A palletizing robot's arm rides on this upright, which a lift raises and lowers. Heights are from its lower end. A carriage plate behind it has M10 threads 88 mm to each side of centre, at 35, 90 and 145 mm. A 15.9 mm lid closes the top at 965 mm, and the arm above puts up to 800 N m on it while its tool works 1.65 m out.

The upright slides through a 222 mm square opening with a brush. The arm's cables climb inside it. They enter through a 28 mm bush on the left, 70 mm behind the axis and 25 mm up. A cable chain's bracket takes two M4 screws on the same side, 48 and 92 mm behind the axis, 80 mm up. Yearly need: 150.

Stiffness decides here, since any tilt is magnified at the tool. A square tube is stiff in both directions, carries the cables inside and needs only sawing and drilling. I take 215.9 mm S235 tube with a 4.76 mm wall, which leaves 3 mm round it in the opening.

Its second moment of area is 29.5 million mm⁴. Over the 875 mm above the middle carriage screws, 800 N m tilts the top by 800,000 × 875 / (210,000 × 29.5 million) = 0.00011 rad, or 0.2 mm at the tool. Stress is only about 3 MPa.

The six screws go in from inside the tube, so the front wall has a 20 mm hole opposite each for the driver. They sit 20 mm from the outer corners, where the side walls take the pull and the rear wall hardly bends. The tube is sawn to 949 mm, and the lid makes up the rest.

The model, in build123d:

```python
"""Column."""

from build123d import *

DECK_Z = 135
DUCT_D = 28
OVERRUN = 6
BUFFER_H = 20
SOLE_T = 19.05
COLUMN_W, COLUMN_WALL, COLUMN_R, COLUMN_Y, COLUMN_Z1, LID_T = 215.9, 4.76, 6, 970, 1145, 15.88
COLUMN_Z0 = DECK_Z + SOLE_T + BUFFER_H + OVERRUN
BLOCK_ZS = (215, 325)
CARRIAGE_MID = sum(BLOCK_ZS) / 2
COLUMN_BOLTS = [(x, z) for x in (-88, 88) for z in (*BLOCK_ZS, CARRIAGE_MID)]  # next to the column's corners
CHAIN_MOVING = (1040, 275)
COLUMN_PORT_Z = 205
DOWN = (Align.CENTER, Align.CENTER, Align.MAX)
CLEAR = {3: 3.4, 4: 4.5, 5: 5.5, 6: 6.6, 8: 9, 10: 11, 12: 13.5}
AGAINST_X = Rot(0, -90, 0)
ALONG_Y = Rot(-90, 0, 0)
AGAINST_Y = Rot(90, 0, 0)


def rounded(w, h, r, at=(0, 0), plane=Plane.XY):
    with BuildSketch(plane) as sketch:
        with Locations(at):
            RectangleRounded(w, h, r)
    return sketch.sketch


def drill(places, d, depth):
    with Locations(*places):
        Cylinder(d / 2, depth, align=DOWN, mode=Mode.SUBTRACT)


def box_tube(w, h, wall, r, length):
    extrude(rounded(w, h, r), length)
    extrude(rounded(w - 2 * wall, h - 2 * wall, r - wall), length, mode=Mode.SUBTRACT)


CHAIN_BOLT = 22
CHAIN_END_H = 30


def chain_holes(x, turn):
    return [Pos(x, y, -CHAIN_END_H / 2) * turn for y in (-CHAIN_BOLT, CHAIN_BOLT)]


half, y = COLUMN_W / 2, CHAIN_MOVING[0] - COLUMN_Y
with BuildPart() as part:
    box_tube(COLUMN_W, COLUMN_W, COLUMN_WALL, COLUMN_R, COLUMN_Z1 - LID_T - COLUMN_Z0)
    drill([Pos(x, half, z - COLUMN_Z0) * ALONG_Y for x, z in COLUMN_BOLTS], CLEAR[10], COLUMN_WALL)
    drill([Pos(x, -half, z - COLUMN_Z0) * AGAINST_Y for x, z in COLUMN_BOLTS], 20, COLUMN_WALL)  # the driver's way
    drill([Pos(-half, y, COLUMN_PORT_Z - COLUMN_Z0) * AGAINST_X], DUCT_D, COLUMN_WALL)
    drill([Pos(0, y, CHAIN_MOVING[1] - COLUMN_Z0) * p for p in chain_holes(-half, AGAINST_X)], 4, COLUMN_WALL)

result = part.part
```
